- Locks a crimped contact into a solar plug's housing for good, with no tool and no access from the front.
- Datum: the seat that the contact's collar rests on; distances run rearward from it.
- Housing bore: 8.62 mm at the seat, widening evenly to 8.92 mm at 12.5 mm, then straight to 15.5 mm. There it steps out to 10 mm.
- A soft cable seal begins at 17 mm.
- The contact comes from the rear after this part is in place. Its collar is 6.5 mm across and 2 mm long, with a tapered front. Behind it follows a 4.4 mm barrel, to 10 mm.
- When plugs are joined, the contact is pushed rearward with up to 20 N.
- −40 to 85 °C beside live metal, so the material must be flame-retardant.
- Two million a year.

The collar must pass once and never return, which calls for fingers that point forward. Two crossed 1 mm slits, 8.7 mm long, make four of them. Their tips close to 5.6 mm, 2.3 mm behind the seat, and leave the collar 0.3 mm of play.

The collar overlaps each tip by 0.45 mm. It meets the edges of the tip's tighter arc first, so each tip must open 0.52 mm to let it by. The outside narrows to 7.5 mm there, so it still clears the housing, by 0.07 mm a side. Strain at the finger's root is about 3 × 0.52 × 0.82 / 8.7² = 1.7%, which PA6 stands. Under 20 N the tips see about 3 MPa.

The rear band is 9.0 mm across and 3 mm long, pressed into the 8.92 mm bore. A 9.8 mm flange behind it meets the step, so pressing always ends at the same depth. Its grip against 20 N must be tested.

The bore widens toward the rear to 7.0 mm. That guides the collar in and lets the moulding core draw out.

The part in FreeCAD (millimetres):

```python
"""Retainer. Four fingers open over the contact's collar and close behind it; its band is pressed into the housing, up to the flange."""

import math

import FreeCAD as App
import Part
from FreeCAD import Vector

DRAFT = 1
SEAL_AT = 17
CLIP_D = 9
CLIP_TIP_D = 7.5
CLIP_GRIP = 5.6
CLIP_SLIT = 1
CLIP_PLAY = 0.3
CLIP_FLANGE_D, CLIP_SEAT, CLIP_BAND, CLIP_ROOT = 9.8, -15.5, -12.5, -11  # from the seat
COLLAR_D = 6.5
COLLAR_L = 2
LEAN = 0.1  # step of draft and play in small mouldings


def turned(profile):
    """A solid of revolution from (diameter, z) points."""
    points = [Vector(d / 2, 0, z) for d, z in profile]
    face = Part.Face(Part.makePolygon(points + points[:1]))
    return face.revolve(Vector(0, 0, 0), Vector(0, 0, 1), 360)


CLIP_TIP = -COLLAR_L - CLIP_PLAY
CLIP_BORE = [(COLLAR_D + 5 * LEAN, -SEAL_AT), (COLLAR_D + 3 * LEAN, CLIP_ROOT), (COLLAR_D - 2 * LEAN, CLIP_TIP - 3), (CLIP_GRIP, CLIP_TIP)]

sleeve = turned([(CLIP_TIP_D, CLIP_TIP), (CLIP_D - 5 * LEAN, CLIP_BAND + 0.5), (CLIP_D, CLIP_BAND), (CLIP_D, CLIP_SEAT),
                 (CLIP_FLANGE_D, CLIP_SEAT), (CLIP_FLANGE_D, -SEAL_AT), *CLIP_BORE])

# the slits widen towards the tip
root_y = CLIP_SLIT / 2
tip_y = root_y + (CLIP_TIP - CLIP_ROOT) * math.tan(math.radians(DRAFT))
points = [Vector(-CLIP_D, y, z) for y, z in
          [(-root_y, CLIP_ROOT), (root_y, CLIP_ROOT), (tip_y, CLIP_TIP), (-tip_y, CLIP_TIP)]]
slit = Part.Face(Part.makePolygon(points + points[:1])).extrude(Vector(2 * CLIP_D, 0, 0))
cross_slit = slit.rotated(Vector(0, 0, 0), Vector(0, 0, 1), 90)

result = sleeve.cut(slit).cut(cross_slit)
Part.show(result)
```
